Design the status light's lens for a robot vacuum's turret. It must glow red all round and be seen from across a corridor. Ten thousand a year, indoors.

Datum: the scanner's axis, at the top of the posts that carry the lens; y points rearward.

- Posts: four, 30.5 mm either way in x and y, each passing a 2.9 mm screw. A wire duct of 4.4 mm bore ends at y 42.
- A scanning head turns inside a 27 mm radius and reaches 2.5 mm above the datum. Its beam passes 3.5 mm below the datum and must stay clear.
- A light board 1 mm thick lies in the lens, with LEDs round its edge. The cap's posts press on it 2.8 mm above the datum.
- The cap's rim lands 7 mm up. It measures x ±53, y -49 to 54, with corner radii of 19 mm in front and 47 mm behind. Its 1.5 mm deep spigot is 1.3 mm smaller all round.

The lens is a shallow tray: the board lies on its floor, and the light leaves through its wall. I use red polycarbonate, which is clear enough to glow and tough enough for a turret that gets knocked.

The cap's posts leave 1.8 mm for the floor under the 1 mm board. The wall stands 7 mm high to the cap's rim and is 4.2 mm thick at its widest line, 2.5 mm up. From there the outside leans in at 22 degrees upward and at 45 degrees downward, so the glow also falls on the deck. Both faces lean away from that line, so the mould parts there with no slide. At the top the wall is still about 2.3 mm thick and stands out 1.2 mm past the cap.

The floor has a 62 mm hole, 4 mm clear of the head, four 3.3 mm screw holes and one of 4.6 mm over the duct. Nothing hangs below the posts' tops, so the beam runs free. The sprue meets the underside, out of sight.

CAD program (CadQuery, mm):

```python
"""Light band. Heights are from the ground under the robot; the posts' tops, the brief's datum, lie at z = 162.5."""

import cadquery as cq

SIDES = (1, -1)  # left, right
DRAFT = 1.0
CLEAR = 3.3
SCAN_HOLE = 62
TURRET_X, TURRET_Y, TURRET_R = 56, (-52, 57), (22, 50)  # about the scanner; front and rear corners
BAND_Z, BAND_FLOOR, BAND_WALL = (162.5, 165, 169.5), 1.8, 4.2
COLUMNS = [(sx * 30.5, sy * 30.5) for sx in SIDES for sy in SIDES]
DUCT_Y, DUCT_D = 42, 4.4  # the light board's lead and its plug come up behind the scanner


def turret(inset=0):
    x, (y0, y1), (front, rear) = TURRET_X - inset, TURRET_Y, TURRET_R
    y0, y1 = y0 + inset, y1 - inset
    return (
        cq.Sketch()
        .polygon([(-x, y0), (x, y0), (x, y1), (-x, y1), (-x, y0)])
        .vertices("<Y")
        .fillet(front - inset)
        .reset()
        .vertices(">Y")
        .fillet(rear - inset)
        .reset()
    )


low, widest, top = BAND_Z

lower = (
    cq.Workplane("XY", origin=(0, 0, low))
    .placeSketch(turret(widest - low))
    .extrude(widest - low, taper=-45)
)
upper = (
    cq.Workplane("XY", origin=(0, 0, widest))
    .placeSketch(turret())
    .extrude(top - widest, taper=22)
)
pocket = (
    cq.Workplane("XY", origin=(0, 0, low + BAND_FLOOR))
    .placeSketch(turret(BAND_WALL))
    .extrude(top + 1 - low - BAND_FLOOR, taper=-DRAFT)
)
holes = (
    cq.Workplane("XY", origin=(0, 0, low))
    .circle(SCAN_HOLE / 2)
    .extrude(widest - low)
    .pushPoints(COLUMNS)
    .circle(CLEAR / 2)
    .extrude(widest - low)
    .pushPoints([(0, DUCT_Y)])
    .circle((DUCT_D + 0.2) / 2)
    .extrude(widest - low)
)

result = lower.union(upper).cut(pocket).cut(holes)
```
